In a field instrument's carrying case, a control box lies flat for transport and is propped up for use. Three of these parts side by side do the propping.
- Pocket: 90 mm wide, 154.8 mm front to back, 92 mm deep, flat floor.
- Box: 90 wide, 150 long, 80 mm deep, about half a kilo, plus a finger pressing keys.
- In use it tilts 30 degrees towards the operator. Its lowest edge lies 40 mm behind the pocket's front and 26 mm above the floor. The pocket's rear rim also supports its underside.
- The box must not slide forward.
- For transport the set comes out and stows in a well 69 mm deep, in a clear space 220 x 130 mm with round ends.
- No hard edges against the box. 900 a year.

Soft foam suits a light box and a loose part that is taken out by hand. The whole shape lies in the side view, so each piece is one outline cut from 23 mm sheet. Three glued together are 69 mm wide: enough to steady the 90 mm box, with finger room left in the pocket.

The outline is 153.8 mm long, half a millimetre short of the pocket at each end. A notch takes the box's lowest edge. From there a 30 degree slope rises to 64 mm and carries the first 77 mm of the underside; the pocket's rim supports it again further back. In front of the notch a toe stands 36 mm high, and its face is square to the slope, so the box's front wall rests against it and cannot slide.

The 64 mm height is also what lets the set stow in the 69 mm well.

The part in build123d (millimetres):

```python
"""Foam wedge. Its notch takes the control box's lowest edge, and its slope the underside.

Drawn in the case's side view: the case's y, back from its middle, lies along x, and its z, up from its underside, along y.
The pocket's front is at x = -40, and its floor at y = 36.
"""

import math
from build123d import *

CASE_FLOOR = 13
FOAM_T = 23
FOAM_LAYERS = 5
WEDGE_TOE = 72
WEDGE_TOP = 100
CONTROL_AT = (-177, -40, 131)
CONTROL_TILT = 30
CONTROL = (90, 150, 80)
BASE = (Align.CENTER, Align.CENTER, Align.MIN)
Z = Vector(0, 0, 1)


def facing(origin, way, x_dir=None):
    """A place whose z axis points along way."""
    return Location(Plane(origin=origin, z_dir=way, x_dir=x_dir))


def outline(points, plane=Plane.XY):
    """A closed sketch; a third value rounds that corner (+) or chamfers it (-)."""
    with BuildSketch(plane, mode=Mode.PRIVATE) as sketch:
        Polygon(*[p[:2] for p in points], align=None)
        for x, y, size in [p for p in points if len(p) > 2]:
            corner = sketch.vertices().sort_by_distance((x, y, 0))[0]
            fillet(corner, size) if size > 0 else chamfer(corner, -size)
    return sketch.sketch


def post(origin, way, d, length, mode=Mode.ADD):
    with Locations(facing(origin, way)):
        Cylinder(d / 2, length, align=BASE, mode=mode)


def drill(origin, way, d, depth):
    post(origin, way, d, depth, Mode.SUBTRACT)


def flat_piece(sketch, thickness, holes=()):
    """A sheet or board with (x, y, d) holes."""
    with BuildPart() as part:
        extrude(sketch, thickness, dir=Z)
        for x, y, d in holes:
            drill((x, y, 0), Z, d, thickness)
    return part.part


def control_pocket():
    """Along the case's y: from the propped box's front edge to where its underside leaves the foam."""
    tilt, top = math.radians(CONTROL_TILT), CASE_FLOOR + FOAM_LAYERS * FOAM_T
    along = (top - CONTROL_AT[2] + CONTROL[2] * math.cos(tilt)) / math.sin(tilt)
    return CONTROL_AT[1], CONTROL_AT[1] + CONTROL[2] * math.sin(tilt) + along * math.cos(tilt)


tilt, (front, back), floor = math.radians(CONTROL_TILT), control_pocket(), CASE_FLOOR + FOAM_T
y, z = CONTROL_AT[1] + CONTROL[2] * math.sin(tilt), CONTROL_AT[2] - CONTROL[2] * math.cos(tilt)
shape = [(front + 0.5, floor), (back - 0.5, floor), (back - 0.5, WEDGE_TOP), (y + (WEDGE_TOP - z) / math.tan(tilt), WEDGE_TOP), (y, z), (y - (WEDGE_TOE - z) * math.tan(tilt), WEDGE_TOE), (front + 0.5, WEDGE_TOE)]

result = flat_piece(outline(shape), FOAM_T)
```
